A trap's yoke turns by hand below its control box, on a vertical rod. This part keeps the yoke at its distance from the box and gives its washers a fixed face to press on.

Heights are measured down from the lower face of a thin M16 nut, 24 mm across flats, on which the part's upper end rests:
- The rod is threaded M16 and steps down to 12 mm at 51 mm.
- The uppermost washer, 13 mm bore and 24 mm outside, has to lie at 52.5 mm and must not touch the step.
- A 60 N shove on the trap, up to 570 mm below the yoke's crossbar, rocks the crossbar against the lower end with 34 N m.
- The part is seen, and hangs in wet air.
- Yearly need: 300.

All it takes is a length of tube with square ends. Stainless 304 needs no coat that the washers could wear through, and a saw makes it from stock.

The length of 52.5 mm carries the washers 1.5 mm past the rod's step, so they press on the tube and never on the shoulder. I choose 20 mm outside with a 1.5 mm wall. The 17 mm bore passes over the M16 thread with 0.5 mm all round, and the end lies fully on the 24 mm washer and on the nut. If the tube took the whole 34 N m in bending, it would see about 90 MPa, against 205 for the steel. Tumbling takes off the saw's burrs, which would otherwise score the washer.

The part in CadQuery (millimetres):

```python
"""Stem. z = 0 is its lower end, on the washers; z runs up to the nut, from which the brief measures down."""

import cadquery as cq

WAVE_T = 0.5
FIBRE_T = 1.5
WASHER_T = {3: 0.5, 4: 0.8, 8: 1.6, 12: 2.5}
YOKE_TOP = 310
BOX_Z = 400
BOSS_H = 25
JAM_NUT = 8
STEM_R = 10
STEM_WALL = 1.5
STEM_Z = YOKE_TOP + FIBRE_T + WASHER_T[12] + WAVE_T
STEM_LENGTH = BOX_Z - BOSS_H - JAM_NUT - STEM_Z

result = (
    cq.Workplane("XY")
    .circle(STEM_R)
    .circle(STEM_R - STEM_WALL)
    .extrude(STEM_LENGTH)
)
```
